A robot's hub motor turns round this fixed axle, which is held at one end only. Positions are in mm from the tyre's middle, positive toward the fork.

- Bearings, sliding fit: bore 17 at -37 to -27; bore 20 at 26 to 35, with a 0.5 shim before it.
- Stator, bore 20, at -13 to 13; it must not turn under 15 N m.
- Lip seal for a 19 mm shaft at 45 to 52; a brake's 19 mm bore at 64 to 82.
- Fork and clamp block: 16 mm holes, 82 to 118.
- A 22 mm wide clamp plate, 95 to 117, presses on the axle 6.5 from its centreline. It must stop turning and pulling out.
- The motor's wires start near 19 and leave as one 6 mm lead at the fork end.
- Load: 1,080 N up at 0, and 300 N sideways at the ground, 90 below.
- Outdoors. 180 a year.

The critical place is the shoulder at the fork, where the axle drops to 16 mm. The two loads add up to 116 N m there, and with an 8 mm bore the stress is about 310 MPa. Mild steel would yield, so the axle is turned from 42CrMo4, quenched and tempered to yield at 750 MPa, and zinc-plated from 52 to the fork end. The rest lies in the sealed hub and stays bare and greased, as the seal's lip would wear through zinc.

The corner at this shoulder has a 0.5 mm radius, which holds the peak stress to about 650 MPa. A sharp corner, even with a 0.2 mm tool radius, would raise the stress about 2.5 times, to some 780 MPa, and a crack could start there. The fork's designer is asked for a 0.6 mm chamfer on the mouth of the fork's hole; without it the hole's edge would ride on the radius and the shoulder would not seat.

A 24 mm collar sits between stator and inner bearing, and the diameters fall from it in both directions. The stator and outer bearing go on from one end, and the inner bearing, seal and brake from the other. The stator's seat is 20.04 mm, a press fit against the motor's torque; the bearing seats are slightly under size.

The 8 mm bore runs right through, drilled from both ends. A 7 mm side hole in the collar brings the wires into it, at the thickest place. The edge where the two holes meet is rounded by 0.5 mm, as a sharp one would chafe the wires.

A milled notch, 22.6 mm long, has its flat 6.5 mm from the centreline. The flat stops the axle turning and the notch's ends keep it in.

CAD program (CadQuery, mm):

```python
"""Axle."""

import cadquery as cq

LEAD_IN = 0.5
SHIM = 0.5  # picked from 0.1 to 1 to set the wheel's bearings
WHEEL_OFFSET = 32
FORK_T = 12
FORK_Y = 50
BLOCK_Y = FORK_Y + FORK_T
BLOCK_L = 24
CLAMP_Y = (BLOCK_Y + 1, BLOCK_Y + BLOCK_L - 1)
AXLE_D, AXLE_FLAT, AXLE_BORE, LEAD_HOLE_W = 16, 6.5, 8, 19
AXLE_SHOULDER, AXLE_END = WHEEL_OFFSET + FORK_Y, WHEEL_OFFSET + CLAMP_Y[1] + 5
AXLE_NOTCH = (WHEEL_OFFSET + CLAMP_Y[0] - 0.3, WHEEL_OFFSET + CLAMP_Y[1] + 0.3)  # the clamp plate lies in it, and keeps the wheel on
HUB_BEARING_W = (-37, 26)
STACK = 26

OUTER_W, INNER_W = HUB_BEARING_W
SEAL_TRACK, AXLE_COLLAR = 19, 24
SHOULDER_R = 0.5  # at the most stressed corner; it needs a 0.6 chamfer on the fork's hole
TRACK_R = SEAL_TRACK / 2 - 0.02  # the seal's track goes on as the brake's pilot, in a 19 H7 bore; it is bare under the seal, and zinc-plated from 52 on
LEAD_HOLE = 7
LEAD_HOLE_L = AXLE_COLLAR / 2
LEAD_EDGE_R = 0.5  # the wires turn over the edge between side hole and bore

# both bearings slide on the still axle, 17 g6 and 20 g6
axle = (
    cq.Workplane("XZ")
    .moveTo(AXLE_BORE / 2, OUTER_W)
    .lineTo(8, OUTER_W)
    .lineTo(8.495, OUTER_W + LEAD_IN)
    .lineTo(8.495, OUTER_W + 10)
    .lineTo(9.5, OUTER_W + 10)
    .lineTo(10.02, OUTER_W + 11)
    .lineTo(10.02, STACK / 2)  # the stator is pressed on 0.04 tight; the seat's knurl is not drawn
    .lineTo(AXLE_COLLAR / 2, STACK / 2)
    .lineTo(AXLE_COLLAR / 2, INNER_W - SHIM)
    .lineTo(9.995, INNER_W - SHIM)
    .lineTo(9.995, INNER_W + 9)
    .lineTo(TRACK_R, INNER_W + 10)
    .lineTo(TRACK_R, AXLE_SHOULDER - 0.3)
    .lineTo(TRACK_R - 0.3, AXLE_SHOULDER)
    .lineTo(AXLE_D / 2 - 0.02 + SHOULDER_R, AXLE_SHOULDER)
    .tangentArcPoint((-SHOULDER_R, SHOULDER_R))
    .lineTo(AXLE_D / 2 - 0.02, AXLE_END - LEAD_IN)
    .lineTo(AXLE_D / 2 - 0.52, AXLE_END)
    .lineTo(AXLE_BORE / 2, AXLE_END)
    .close()
    .revolve(360, (0, 0), (0, 1))
)

# flat for the clamp plate
notch = (
    cq.Workplane("XY", origin=(0, AXLE_FLAT, AXLE_NOTCH[0]))
    .box(2 * AXLE_D, AXLE_D - AXLE_FLAT, AXLE_NOTCH[1] - AXLE_NOTCH[0], centered=(True, False, False))
)

# side hole for the leads, from the collar into the bore
lead_hole = (
    cq.Workplane("XZ", origin=(0, 0, LEAD_HOLE_W))
    .circle(LEAD_HOLE / 2)
    .extrude(LEAD_HOLE_L)
)

result = (
    axle.cut(notch)
    .cut(lead_hole)
    .edges(
        cq.selectors.BoxSelector(
            (-AXLE_BORE / 2, -AXLE_BORE / 2 - 0.1, LEAD_HOLE_W - LEAD_HOLE / 2),
            (AXLE_BORE / 2, -1, LEAD_HOLE_W + LEAD_HOLE / 2),
        )
    )
    .fillet(LEAD_EDGE_R)
)
```
